This is the floor of one locker in a delivery robot and the ceiling of the locker below, whose door hangs at its outer end. x runs out from the cabinet's middle, y from the end wall's inner face, z from the shelf's top.
- Steel walls: centre wall at x 0.5, end wall at y 0, lock duct at y 313.
- The doors' backs lie at x 274. The lower door's top is at z -3, the upper door's bottom at +1.5.
- The lower door's 4 mm hinge rod stands at x 287, y 9.5 and rises 3.5 mm above that door. It needs holding against about 100 N along y.
- Its hinge bracket fills x 245 to 292, y 0 to 25.4, from about z -5 down.
- A door stay slides on an M4 pin at x 242, y 154.5, pulling 222 N. It passes the shelf's front between z -4.3 and -5.8, and sweeps there from y 119 to 162.
- Load 5 kg. 800 a year.

Goods weigh only 5 kg, so 1 mm DC01 is enough: welded along three edges and stiffened by a flange along the front, the sheet sags about 1 mm. It is laser-cut and folded, with 14 mm flanges turned down on all sides. They stiffen the edges and give laps for spot welds to the walls.

The hinge corner shapes the rest. The flanges stop at x 242 and start again at y 30, which clears the bracket. There the sheet runs on flat as an ear to x 291, 2 mm above the lower door. A slot 4.4 mm wide, open to the outside, takes the head of the hinge rod and holds it along y.

A 5.4 mm hole takes a clinch nut for the stay's pin. The stay passes through a window in the front flange, 50 mm long and 4 mm high, so the flange stays whole above and below it. The front edge ends at x 272, 2 mm behind the doors.

CAD program (FreeCAD, mm):

```python
"""Left hinged shelf. Its top lies on z = 0. Here y counts from the middle of the lock duct, so the end wall's inner face lies at y = -362. Its flanges stop short of the corner where the hinge stands; there an ear reaches over the door below, to its rod."""

import FreeCAD as App
import Part
from FreeCAD import Vector

HALF = 294  # half the width of base and cabinet
CLINCH_HOLE = {4: 5.4, 5: 6.4, 6: 8.7}
T = 1  # sheet of carcass and doors
FIELD_HALF = 362
LAP = 14  # spot-welded flanges
DUCT_HALF = 49
DOOR_DEPTH = 20
DOOR_SEAM = 3
DOOR_FACE = 7
DOOR_TAIL = 6.5
HINGE_WALL = DOOR_TAIL + DOOR_SEAM
HINGE_X, HINGE_DY = HALF - DOOR_FACE, FIELD_HALF - HINGE_WALL
HINGE_WEB_FROM = -42
HINGE_D = 4
HINGE_SLOT_W, HINGE_SLOT_L = 4.4, 10  # the rod's head stands in a slot of the sheet above, which takes the stay's thrust off the end wall
STAY_Y = 145
STAY_PIN_X = -45
STAY_WINDOW_Y, STAY_WINDOW_L, STAY_WINDOW_DROP, STAY_WINDOW_H = 132, 50, 6, 4  # its way through a shelf's front flange
UP = Vector(0, 0, 1)
AFT = Vector(0, 1, 0)
LEFT = Vector(1, 0, 0)


def rounded(points, radii):
    """Face of a right-angled polygon, each corner rounded to its own radius (0 leaves it sharp)."""
    arcs, starts, ends = [], [], []
    for k, (p, r) in enumerate(zip(points, radii)):
        back = (points[k - 1] - p).normalize()
        ahead = (points[(k + 1) % len(points)] - p).normalize()
        start, end = p + back * r, p + ahead * r
        if r > 0:
            diagonal = back + ahead
            middle = p + diagonal * r - diagonal.normalize() * r
            arcs.append(Part.Arc(start, middle, end).toShape())
        else:
            arcs.append(None)
        starts.append(start)
        ends.append(end)
    edges = []
    for k, arc in enumerate(arcs):
        edges.append(Part.LineSegment(ends[k - 1], starts[k]).toShape())
        if arc:
            edges.append(arc)
    return Part.Face(Part.Wire(edges))


def rounded_rectangle(corner, across, along, r):
    """Face of a round-cornered rectangle, from one corner and its two sides."""
    return rounded([corner, corner + across, corner + across + along, corner + along], [r] * 4)


def folded(points, t, normal):
    """Section of a sheet folded at right angles, always to the left as seen against the normal. One face runs through the points, the metal lies on their left, inside radii are t."""
    lefts = [normal.cross((b - a).normalize()) for a, b in zip(points, points[1:])]
    mitres = [lefts[0], *(a + b for a, b in zip(lefts, lefts[1:])), lefts[-1]]
    far = [p + m * t for p, m in zip(points, mitres)]
    bends = len(points) - 2
    return rounded(points + far[::-1], [0] + [2 * t] * bends + [0, 0] + [t] * bends + [0])


def fold_along_x(points, t, x0, x1):
    """A folded sheet whose section is given in y and z."""
    return folded([Vector(x0, y, z) for y, z in points], t, LEFT).extrude(LEFT * (x1 - x0))


def fold_along_y(points, t, y0, y1):
    """A folded sheet whose section is given in x and z."""
    return folded([Vector(x, y0, z) for x, z in points], t, AFT * -1).extrude(AFT * (y1 - y0))


edge, flange_end, corner = HALF - DOOR_DEPTH - 2, HINGE_X + HINGE_WEB_FROM - 3, 28
near, far = 2 * T - FIELD_HALF, -DUCT_HALF - 2 * T
reach = 8

shelf = fold_along_x([(-DUCT_HALF, -LAP), (-DUCT_HALF, 0), (-FIELD_HALF, 0), (-FIELD_HALF, -LAP)], T, 2.5 * T, flange_end)
side = fold_along_y([(edge - 2 * T, 0), (T / 2, 0), (T / 2, -LAP)], T, near, far)
front = fold_along_y([(edge, -LAP), (edge, 0), (flange_end, 0)], T, near + corner, far)
ear = rounded_rectangle(
    Vector(flange_end + 2 * T, -FIELD_HALF, -T),
    LEFT * (HINGE_X + HINGE_D - flange_end - 2 * T),
    AFT * corner,
    2,
).extrude(UP * T)
shelf = shelf.multiFuse([side, front, ear]).removeSplitter()

# slot for the head of the hinge rod, open to the outside
hinge_slot = rounded_rectangle(
    Vector(HALF - HINGE_SLOT_L, -HINGE_DY - HINGE_SLOT_W / 2, -3 * T),
    LEFT * (2 * HINGE_SLOT_L),
    AFT * HINGE_SLOT_W,
    T,
).extrude(UP * (6 * T))
stay_hole = Part.makeCylinder(CLINCH_HOLE[4] / 2, 2 * reach, Vector(HINGE_X + STAY_PIN_X, STAY_Y - HINGE_DY, -reach))
stay_window = rounded_rectangle(
    Vector(edge - reach, STAY_WINDOW_Y - HINGE_DY - STAY_WINDOW_L / 2, -STAY_WINDOW_DROP - STAY_WINDOW_H / 2),
    AFT * STAY_WINDOW_L,
    UP * STAY_WINDOW_H,
    T,
).extrude(LEFT * (2 * reach))
shelf = shelf.cut([hinge_slot, stay_hole, stay_window]).removeSplitter()

result = shelf
Part.show(result)
```
